Three cartridge fuses in a 480 V switch are pushed in and pulled out by hand. A clip at each end of the fuse holds it and carries its 30 A.

Datum: the clip's fixing screw, with z 0 on the metal seat beneath; mm.

- Ferrule: 20.6 across and 12.7 long, its end at x 8.5. The fuse's height is free, but equal at both ends. The fuse weighs 70 g and must not slide out lengthwise.
- Fixing: one M5 screw with a spring washer, together 4.2 high above what they clamp.
- Moulded walls stand 20.8 apart and reach z 5.6. The clip must not turn on its screw.
- The next phase's clip is 48 away, so width costs air gap.
- Warm, dry air in a closed box.
- Quantity: 18,000 a year.

The clip has to be conductor and spring at once, so it is phosphor bronze strip, 0.76 mm thick, blanked and formed on a multi-slide and then tinned. The leaves are 14 mm wide; with the end stop's tab the flat blank measures about 28 mm that way. Two leaves give 21 mm², or 1.4 A/mm².

Each leaf is bent outward around the ferrule and touches it above and below its middle, so the fuse is held down as well as sideways. The leaves stand 0.6 mm inside the ferrule's surface at each side, and their tips flare to lead it in.

The fuse's axis is 17 mm up. Its underside is then at 6.7 mm, clear of the screw's top at 5 mm.

The foot is 23.2 mm wide between its sharp corners. The leaves lean inward from it, so its rounded bends are just 20.4 mm across. That leaves 0.2 mm to each wall, and the walls stop the clip within about 2°. With 19.8 mm between the corners, the bends would be 18.2 mm across, with 1.3 mm to each wall, and the clip could turn about 13° on its screw. A tab bent up at one end stands 1.2 mm beyond the ferrule and stops the fuse. With fuses in, the leaves spread to 24.8 mm across, and about 23 mm of air is left between phases.

The part in OpenSCAD (millimetres):

```openscad
// Fuse clip. For a 20.6 ferrule, with an end stop.

$fn = 96;

M5_CLEAR = 5.5;
LEAF_T = 0.76;
FERRULE_D = 20.6;
CLIP_W = 14;
CLIP_FOOT = 23.2;  // between sharp corners; 20.4 over the bends
CLIP_AXIS = 17;
CLIP_BITE = 0.6;
CLIP_SET = 8.5;
eps = 0.01;

function polar(r, angle) = r * [cos(angle), sin(angle)];
function heading(a, b) = atan2(b.y - a.y, b.x - a.x);

// The rounded corner p, as points of the middle line, each with its heading.
function bend(p, r, a1, a2) =
    let (
        turn = (a2 - a1 + 540) % 360 - 180,
        side = sign(turn),
        centre = p - polar(r * tan(abs(turn) / 2), a1) + side * polar(r, a1 + 90),
        steps = ceil($fn * abs(turn) / 360)
    )
    [for (i = [0:steps])
        let (a = a1 + turn * i / steps)
        [centre - side * polar(r, a + 90), a]];

// The section of a bent strip, from the corners of its middle line and its inner radii.
module strip(corners, t, radii) {
    last = len(corners) - 1;
    path = concat(
        [[corners[0], heading(corners[0], corners[1])]],
        [for (i = [1:last - 1])
            each bend(corners[i], radii[i - 1] + t / 2,
                      heading(corners[i - 1], corners[i]),
                      heading(corners[i], corners[i + 1]))],
        [[corners[last], heading(corners[last - 1], corners[last])]]
    );
    polygon(concat(
        [for (q = path) q[0] - polar(t / 2, q[1] + 90)],
        [for (i = [len(path) - 1:-1:0]) path[i][0] + polar(t / 2, path[i][1] + 90)]
    ));
}

function both_leaves(corners) =
    concat([for (i = [len(corners) - 1:-1:0]) [-corners[i].x, corners[i].y]], corners);

t = LEAF_T / 2;
bulge = [(FERRULE_D / 2 + t - CLIP_BITE) / cos(30), CLIP_AXIS];
neck = bulge + polar(10, -120);
mouth = bulge + polar(7, 120);
corners = [[CLIP_FOOT / 2 - t, t], neck, bulge, mouth, mouth + polar(5, 65)];

difference() {
    union() {
        rotate([90, 0, 90])
            linear_extrude(CLIP_W, center = true)
                strip(both_leaves(corners), LEAF_T,
                      [2 * LEAF_T, 8, 2 * LEAF_T, 2 * LEAF_T,
                       2 * LEAF_T, 2 * LEAF_T, 8, 2 * LEAF_T]);

        // end stop
        rotate([90, 0, 0])
            linear_extrude(8, center = true)
                strip([[0, t], [CLIP_SET + 1.2 + t, t], [CLIP_SET + 1.2 + t, 12]],
                      LEAF_T, [3 * LEAF_T]);
    }
    translate([0, 0, -eps])
        cylinder(r = M5_CLEAR / 2, h = LEAF_T + 2 * eps);
}
```
